- Front, top and back of the housing round a screwdriving head; two side sheets, 108 apart outside, are joined to it.
- Datum: the bridge's top face at its middle; y toward the head's front, z up, x across the head from its centre.
- The sides' outline: front y 228, from z −212 to 220; back y 10, from z 80 to 220; upper corners of radius 10.
- The driver rides in front. Its holder's neck, 26 wide at x 0, passes through the housing's front and rises to z −107. A nozzle bracket, 40 wide, passes through lower down and rises to z −188.
- A 5 mm encoder cable with a 12 mm plug comes down the back and goes in near z 95, over a rubber edge strip 16 long. It must be fitted with its plug on, and be tied there.
- Another head passes 20 behind the back.
- Yearly need: 120.

Front, top and back are one strip of 1.5 mm steel, 105 wide, so that the side sheets close it to 108. Two bends of radius 10 make the upper edges. Painting follows the welding.

The moving parts cut up the front. A slot 30 wide runs up to z −104 and gives the neck 2 on each side and 3 above. Below, a notch 90 wide reaches z −166, 22 over the raised bracket. The notch is open beside the driver, and its upper edge is a shear point when the driver retracts: hands must stay out while the head has power.

The 12 mm plug would pass through a 13 mm hole, but then the cable must be unplugged before the housing comes off. The back has a hooked cut instead. The cable enters from the lower edge through a 10 wide slot, moves sideways, and drops onto a sill at z 92, where the edge strip keeps it off the cut edge. An 11 high tongue keeps it from sliding back, and the 12 mm of sheet under the sill takes the cable tie.

CAD program (FreeCAD, mm):

```python
"""Rear head cover. Here z 0 lies 777 below the bridge's top face, and y points to the head's back."""

import math

import FreeCAD as App
import Part
from FreeCAD import Vector

SHEET = 1.5
ROUND_R = 10
HEAD_W = 108
HEAD_FACE = -228
HEAD_BACK = -10
HEAD_FOOT = 565
REAR_HEAD = dict(top=997, chin=857)
HEAD_NOTCH_W = 90
HEAD_NOTCH_TOP = 611
HEAD_SLOT_W, HEAD_SLOT_TOP = 30, 673  # behind the screwdriver: its holder's neck rises in it
HEAD_PORT_X, HEAD_PORT_Z = (-39, -18), (12, 35)  # cable window in a head's back, above its chin


def outline(corners):
    """A polygon; a fourth number rounds that corner."""
    points = [Vector(*c[:3]) for c in corners]
    bends = []
    for i, (corner, point) in enumerate(zip(corners, points)):
        if len(corner) == 3:
            bends.append((point, None, point))
            continue
        radius = corner[3]
        a = (points[i - 1] - point).normalize()
        b = (points[(i + 1) % len(points)] - point).normalize()
        half = a.getAngle(b) / 2
        start = point + a * (radius / math.tan(half))
        middle = point + (a + b).normalize() * (radius / math.sin(half) - radius)
        end = point + b * (radius / math.tan(half))
        bends.append((start, middle, end))
    edges = []
    for (start, middle, end), following in zip(bends, bends[1:] + bends[:1]):
        if middle is not None:
            edges.append(Part.Arc(start, middle, end).toShape())
        edges.append(Part.LineSegment(end, following[0]).toShape())
    return Part.Face(Part.Wire(edges))


head = REAR_HEAD

top, chin = head["top"], head["chin"]
side = HEAD_W / 2 - SHEET
section = outline([
    (-side, HEAD_BACK, chin),
    (-side, HEAD_BACK, top, ROUND_R),
    (-side, HEAD_FACE, top, ROUND_R),
    (-side, HEAD_FACE, HEAD_FOOT),
    (-side, HEAD_FACE + SHEET, HEAD_FOOT),
    (-side, HEAD_FACE + SHEET, top - SHEET, ROUND_R - SHEET),
    (-side, HEAD_BACK - SHEET, top - SHEET, ROUND_R - SHEET),
    (-side, HEAD_BACK - SHEET, chin),
])
cover = section.extrude(Vector(2 * side, 0, 0))

for width, height, radius in ((HEAD_NOTCH_W, HEAD_NOTCH_TOP, 6), (HEAD_SLOT_W, HEAD_SLOT_TOP, 2)):
    y = HEAD_FACE - SHEET
    notch = outline([
        (-width / 2, y, HEAD_FOOT - SHEET),
        (width / 2, y, HEAD_FOOT - SHEET),
        (width / 2, y, height, radius),
        (-width / 2, y, height, radius),
    ])
    cover = cover.cut(notch.extrude(Vector(0, 3 * SHEET, 0)))

(far, near), (sill, lintel) = HEAD_PORT_X, (chin + z for z in HEAD_PORT_Z)
y = HEAD_BACK - 2 * SHEET
way_out = outline([
    (0, y, chin - SHEET),
    (0, y, lintel, 2),
    (far, y, lintel, 2),
    (far, y, sill, 2),
    (near, y, sill, 2),
    (near, y, chin + 23, 2),
    (-10, y, chin + 23, 2),
    (-10, y, chin - SHEET),
])
cover = cover.cut(way_out.extrude(Vector(0, 3 * SHEET, 0)))

result = cover.removeSplitter()
Part.show(result)
```
